The lifting column of a mobile hospital cart, and the drive that raises it, stand on this part. Origin: the lift screw's axis; x points forward.

- It hangs permanently from two upright steel plates, y ±110, at x −93 to −83 and x 80 to 90.
- Column foot, 124 × 104 mm, on top, with a lobe of 8 mm radius round each screw, out to x ±76; four M6 screws from below at (±68, ±22).
- Bearing housing, 42 mm across, through the origin, with its flange on top; three M5 screws on a 57 mm circle, one of them toward +x.
- Motor, 52 mm across, on top at (−30.5, 88.5): pilot 28 mm, four M5 screws on a 40 mm circle, at 45° to the axes. It must shift 0.75 mm each way to tension a belt.
- A sheet pan is screwed to the front and rear edges, M4 at y ±70.
- Loads: 2.5 kN down on the housing if the lift jams; 260 N m about x from the column when someone pushes the cart's raised top sideways.
- Room: x −125 to 120, y ±145.
- 150 a year.

Everything here meets a flat face, so one plate does it: mild steel, 196 × 238 × 15 mm, laser-cut and then drilled and tapped. Steel lets it be welded to the two uprights. It reaches 6 to 9 mm past them all round, which leaves a ledge for the weld.

The 15 mm thickness gives the M5 screws a full thread and leaves metal round the M4 threads in the edges. A jam's 102,000 N mm on 7,330 mm³ beside the central hole is 14 MPa. A pushed column presses 260,000 / 74 = 3,500 N under one side wall; even at mid-span, on half the plate's width, that is about 39 MPa.

The central hole is 42.5 mm, so the housing can settle on the screw's axis before it is tightened. The motor's holes are 1.5 mm oversize, 29.5 mm for the pilot and 6.5 mm for the screws, and the motor slides in them to set the belt.

The part in OpenSCAD (millimetres):

```openscad
// Sump plate.

$fn = 96;

TAP_PITCH = 0.7;  // M4 coarse thread
CLEAR = 6.6;  // M6
SUMP_T = 15;
SUMP_X = [-100, 96];
SUMP_HALF = 119;
PAN_SCREW_Y = [-70, 70];
GUIDE_PORTS = [for (x = [-68, 68], y = [-22, 22]) [x, y]];
CARTRIDGE_D = 42;
CARTRIDGE_CIRCLE = 57;
LIFT_MOTOR_PILOT = 28;
LIFT_MOTOR_CIRCLE = 40;
LIFT_MOTOR_SCREW = 5;
LIFT_MOTOR_ANGLE = 109;
LIFT_BELT_TEETH = 68;
HTD5_PITCH = 5;
LIFT_PINION_TEETH = 20;
LIFT_PULLEY_TEETH = 40;
TAKE_UP = 1.5;  // a motor's holes are so much oversize, to set its belt's tension
EPS = 0.01;

// The turns that point a z axis that way.
X = [0, 90, 0];
Z = [0, 0, 0];
BACK = [0, -90, 0];

function polar(radius, angle, centre = [0, 0]) =
    centre + radius * [cos(angle), sin(angle)];

function ring_of(diameter, count, first = 0, centre = [0, 0]) =
    [for (k = [0 : count - 1]) polar(diameter / 2, first + 360 * k / count, centre)];

function at_z(points, z) = [for (p = points) [p[0], p[1], z]];

function pitch_radius(teeth) = teeth * HTD5_PITCH / (2 * PI);

// The centre distance that a belt of so many teeth gives two pulleys.
function centres(belt_teeth, large, small) =
    let (
        r1 = pitch_radius(large),
        r2 = pitch_radius(small),
        runs = belt_teeth * HTD5_PITCH - PI * (r1 + r2)
    )
    round(100 * (runs + sqrt(pow(runs, 2) - 8 * pow(r1 - r2, 2))) / 4) / 100;

LIFT_MOTOR_AT = polar(centres(LIFT_BELT_TEETH, LIFT_PULLEY_TEETH, LIFT_PINION_TEETH), LIFT_MOTOR_ANGLE);
CARTRIDGE_SCREWS = ring_of(CARTRIDGE_CIRCLE, 3);
LIFT_MOTOR_SCREWS = ring_of(LIFT_MOTOR_CIRCLE, 4, 45, LIFT_MOTOR_AT);
PAN_SCREWS = [for (x = SUMP_X) [for (y = PAN_SCREW_Y) [x, y, SUMP_T / 2]]];

module oblong(u0, u1, v0, v1, radius) {
    offset(r = radius)
        offset(delta = -radius)
            translate([u0, v0])
                square([u1 - u0, v1 - v0]);
}

// Holes that enter faces which look that way.
module drilled(points, way, diameter, depth) {
    for (p = points)
        translate(p)
            rotate(way)
                translate([0, 0, -depth])
                    cylinder(d = diameter, h = depth + EPS);
}

// Blind tapped holes; under the thread the drill runs on for three pitches.
module tapped(points, way, size, depth) {
    drilled(points, way, size, depth);
    drilled(points, way, size - TAP_PITCH, depth + 3 * TAP_PITCH);
}

// Holes from the top face right through the plate.
module through(points, diameter) {
    drilled(at_z(points, SUMP_T), Z, diameter, SUMP_T + EPS);
}

difference() {
    linear_extrude(SUMP_T)
        oblong(SUMP_X[0], SUMP_X[1], -SUMP_HALF, SUMP_HALF, 8);
    through([[0, 0]], CARTRIDGE_D + 0.5);
    through([LIFT_MOTOR_AT], LIFT_MOTOR_PILOT + TAKE_UP);
    through(LIFT_MOTOR_SCREWS, LIFT_MOTOR_SCREW + TAKE_UP);
    through(GUIDE_PORTS, CLEAR);
    through(CARTRIDGE_SCREWS, 5);
    tapped(PAN_SCREWS[0], BACK, 4, 10);
    tapped(PAN_SCREWS[1], X, 4, 10);
}
```
